This bar tells truck and cable door whether the cable is earthed; 2,000 a year, indoors. Places in mm: x right of centre, y inward, z up.

- It slides 85 inward on 10 mm pins at y 310 and 490, z 810, its right face at x 249.
- An M8 shoulder screw drives it at y 530, z 810, with 8 kN.
- A round-nosed 14 mm bolt at y 455 rests on it at z 828 and must rise to 840 within 25.
- A claw's tail ends at y 235, z 841. Only in the last 3 may it drop to z 813, to block the return.
- An M6 flag screws on at x 365, y 127, z 839.
- A switch plunger at x 268, y 214, z 804 needs 3 of push.
- A fixed plate on its right starts at y 226, or y 100 above z 831.

All these signals can be edges of one profile, so the bar is cut by laser from 6 mm S235, bent once and zinc plated.

Two slots, 10.3 mm wide and 97 mm long, run on the pins. Behind y 452 the top edge lies at z 828. A ramp lifts the bolt 12 mm over 20 mm of travel. The edge then stays at 840 as far as a step at y 153. After 85 mm the step stands at 238, 3 mm past the claw's tail, which drops in front of it.

The front end is bent to the right at y 127 and rises to the flag's thread. At full travel its rear face is at 218: it has pushed the switch by 4 mm. The bend's inside radius of 6 mm reaches further back, and clears the plate by 3.

The rear slot leaves (14.8 + 12.8) x 6 = 166 mm², so 8 kN gives 48 MPa of direct stress. The claw stops the step at its top corner, z 840, 30 above the screw, and so bends the bar as well. The front slot leaves 238 mm², with its centroid 24 below that corner and a section modulus of 2,530 mm³: 8,000 / 238 + 8,000 x 24 / 2,530 = 110 MPa, under half of the 235 at which S235 yields.

The part in build123d (millimetres):

```python
"""Interlock bar."""

import math
from build123d import *

SOCKET_X, SOCKET_Z = 365, 866
EARTH_Y = 1020
EARTH_THROW = 50
EARTH_Z = SOCKET_Z - EARTH_THROW
FLAG_HOLE_Z = SOCKET_Z - 27
DEAD_CENTRE = 50
TOGGLE_CRANK = 60
TOGGLE_PIN, LOCK_PIN = ((EARTH_Y - TOGGLE_CRANK * math.sin(math.radians(a)), EARTH_Z - TOGGLE_CRANK * math.cos(math.radians(a))) for a in (DEAD_CENTRE, 45))
LOCK_BAR_X, LOCK_BAR_T, LOCK_BAR_Z = 246, 6, (790, 840)
LOCK_FACE, LOCK_TRAVEL = LOCK_BAR_X + LOCK_BAR_T / 2, 2 * (EARTH_Y - LOCK_PIN[0])
LOCK_GUIDES, LOCK_EYE = ((310, 810), (490, 810)), (530, 810)
CLAW_AT, CLAW_TAIL, CLAW_HEEL, CLAW_SWING = (125, LOCK_BAR_Z[1] + 11), 110, 10, 15
LOCK_STEP_Y, LOCK_ARM_Y = 153, 127  # the step clears the claw's tail in the last 3 mm of the travel
BOLT_Y = 455
BOLT_LIFT = 12
BOLT_Z = LOCK_BAR_Z[1] - BOLT_LIFT
X, Y, Z = Vector(1, 0, 0), Vector(0, 1, 0), Vector(0, 0, 1)
CUT = Mode.SUBTRACT
PLANES = {"x": (Plane.YZ, X), "y": (Plane.XZ, Y), "z": (Plane.XY, Z)}


def raise_sketch(sketch, axis, start, end, mode=Mode.ADD, draft=0):
    plane, way = PLANES[axis]
    way_out = way * math.copysign(1, end - start)
    faces = (Pos(way * start) * (plane * sketch)).faces()
    extrude(Sketch([f if f.normal_at().dot(way_out) > 0 else -f for f in faces]), amount=abs(end - start), dir=way_out, taper=draft, mode=mode)


def outline(corners):
    """A polygon; a third number rounds that corner."""
    with BuildSketch(mode=Mode.PRIVATE) as sketch:
        with BuildLine():
            Polyline([c[:2] for c in corners], close=True)
        make_face()
        for u, v, radius in (c for c in corners if len(c) == 3):
            fillet(sketch.vertices().sort_by_distance((u, v, 0))[0], radius)
    return sketch.sketch


def prism(axis, corners, start, end, mode=Mode.ADD, draft=0):
    raise_sketch(outline(corners), axis, start, end, mode, draft)


def pad(axis, w, h, r, start, end, centres=((0, 0),), mode=Mode.ADD, draft=0):
    """Rectangles with corners of radius r, or slots where r is half the width."""
    with BuildSketch(mode=Mode.PRIVATE) as sketch, Locations(*centres):
        if 2 * r >= min(w, h):
            SlotOverall(max(w, h), min(w, h), rotation=0 if w > h else 90)
        elif r:
            RectangleRounded(w, h, r)
        else:
            Rectangle(w, h)
    raise_sketch(sketch.sketch, axis, start, end, mode, draft)


def rod(axis, d, start, end, centres=((0, 0),), mode=Mode.ADD, draft=0):
    with BuildSketch(mode=Mode.PRIVATE) as sketch, Locations(*centres):
        Circle(d / 2)
    raise_sketch(sketch.sketch, axis, start, end, mode, draft)


def bore(axis, d, start, end, centres=((0, 0),)):
    rod(axis, d, start, end, centres, CUT)


def folded(axis, line, t, start, end, inside=1):
    """Sheet bent at an inside radius of so many thicknesses. The line is one face; the metal lies to its left (to its right if t is negative)."""
    points = [Vector(*p) for p in line]
    runs = [(b - a).normalized() for a, b in zip(points, points[1:])]
    near, far = [], []
    for point, before, after in zip(points, runs[:1] + runs, runs + runs[-1:]):
        across = point + Z.cross(before + after) * (t / (1 + before.dot(after)))
        turn = before.cross(after).Z * t
        radii = ((), ()) if abs(turn) < 1e-9 else (((inside + 1) * abs(t),), (inside * abs(t),))[::1 if turn > 0 else -1]
        near.append((point.X, point.Y, *radii[0]))
        far.append((across.X, across.Y, *radii[1]))
    prism(axis, near + far[::-1], start, end)


def polar(radius, degrees):
    return radius * math.cos(math.radians(degrees)), radius * math.sin(math.radians(degrees))


def swung(corners, degrees):
    """The corners of an outline, turned about its origin."""
    c, s = polar(1, degrees)
    return [(u * c - v * s, u * s + v * c, *radius) for u, v, *radius in corners]


(low, top), left, end = LOCK_BAR_Z, LOCK_FACE - LOCK_BAR_T, LOCK_EYE[0] + 15
nose = CLAW_AT[1] + swung([(CLAW_TAIL, -CLAW_HEEL)], -CLAW_SWING)[0][1]  # the open claw rests here
with BuildPart() as bar:
    folded("z", [(left, LOCK_STEP_Y), (left, LOCK_ARM_Y), (left + 45, LOCK_ARM_Y)], LOCK_BAR_T, low, nose)
    prism("x", [(LOCK_STEP_Y, low), (end, low, 6), (end, BOLT_Z, 6), (BOLT_Y - 3, BOLT_Z), (BOLT_Y - 23, top, 6), (LOCK_STEP_Y, top)], left, LOCK_FACE)
    prism("y", [(left + 45, low), (SOCKET_X + 12, FLAG_HOLE_Z - 12, 6), (SOCKET_X + 12, FLAG_HOLE_Z + 12, 6), (SOCKET_X - 12, FLAG_HOLE_Z + 12, 6),
        (left + 45, nose)], LOCK_ARM_Y, LOCK_ARM_Y + LOCK_BAR_T)
    pad("x", LOCK_TRAVEL + 12, 10.3, 5.15, left, LOCK_FACE, [(y - LOCK_TRAVEL / 2, z) for y, z in LOCK_GUIDES], CUT)
    bore("x", 8, left, LOCK_FACE, [LOCK_EYE])
    bore("y", 6, LOCK_ARM_Y, LOCK_ARM_Y + LOCK_BAR_T, [(SOCKET_X, FLAG_HOLE_Z)])

result = bar.part
```
